A polished fibre end must stay free of dust and scratches until the plug is used. Design the cover for it; 20,000 a year, each pulled off and put back many times.

The fibre ends in a ceramic ferrule 2.499 mm across, whose tip stands 2 mm ahead of the plug's front face. The ferrule sits in the middle of a round recess, 4.9 mm across at the front and 4.8 mm at its floor, 5.4 mm behind the front face. Nothing may touch the tip, and air must not be trapped against it.

The cover has to stay on in a van and come off by hand with 10 N or less. Fingers need something to hold ahead of the plug.

The cover must grip hard ceramic gently and repeatedly, so I mould it in LDPE, which is soft enough to give.

A full round bore would grip unevenly with small size errors and seal in air. Instead three flats grip the ferrule; they end 3 mm behind its tip. They are set for a 2.42 mm circle, 0.04 mm tighter on the radius than the ferrule, and the corners between them vent the bore. The pull-off force is estimated at 5 N and must be tested.

The mouth seats on the recess's floor while the bore's end is still 1 mm ahead of the tip, so pushing harder cannot touch the fibre. The sleeve tapers from 4.5 to 4.3 mm and clears the recess. Its 6.4 mm head stands 4.5 mm ahead of the plug, where fingers can reach it.

CAD program (FreeCAD, mm):

```python
"""SC cap."""

import math

import FreeCAD as App
import Part
from FreeCAD import Vector

DRAFT = 0.6
BREAK = 0.2
PLAY = 0.2
NOSE_DEPTH = 5.4
FERRULE_TIP = -2
SC_CAP = {"head": 6.4, "head_l": 2, "end": -6.5, "sleeve": 4.5, "bore": 2.42, "land": 3, "mouth": NOSE_DEPTH}  # pulls off at 5 N


def turned(*profile):
    """A round piece from its (diameter, z) corners."""
    cones = [
        Part.makeCone(d1 / 2, d2 / 2, z2 - z1, Vector(0, 0, z1))
        for (d1, z1), (d2, z2) in zip(profile, profile[1:])
    ]
    piece = cones[0]
    for cone in cones[1:]:
        piece = piece.fuse(cone)
    return piece


def dust_cap(tip, head, head_l, end, sleeve, bore, land, mouth):
    """Its mouth seats on the nose's floor, 1 mm before its bore's end could touch the tip; three short flats grip the ferrule and vent it."""
    middle = end + head_l / 2
    slope = 2 * math.tan(math.radians(DRAFT))
    head_end = head - slope * head_l / 2
    cap = turned((head_end, end), (head, middle), (head_end, end + head_l))
    rims = [e for e in cap.Edges if abs(e.CenterOfMass.z - middle) > head_l / 3]
    cap = cap.makeFillet(0.7, rims)
    cap = cap.fuse(turned((sleeve, middle), (sleeve - slope * (mouth - middle), mouth)))

    floor = tip - 1
    corners = [
        Vector(bore * math.cos(math.radians(a)), bore * math.sin(math.radians(a)), floor)
        for a in (0, 120, 240, 0)
    ]
    triangle = Part.Face(Part.makePolygon(corners)).extrude(Vector(0, 0, land + 1))
    grip = Part.makeCylinder((bore + PLAY) / 2, land + 1, Vector(0, 0, floor)).common(triangle)
    return cap.cut(grip).cut(
        turned((bore, tip + land - BREAK), (bore + PLAY, tip + land), (bore + 2 * PLAY, mouth))
    ).removeSplitter()


result = dust_cap(FERRULE_TIP, **SC_CAP)
Part.show(result)
```
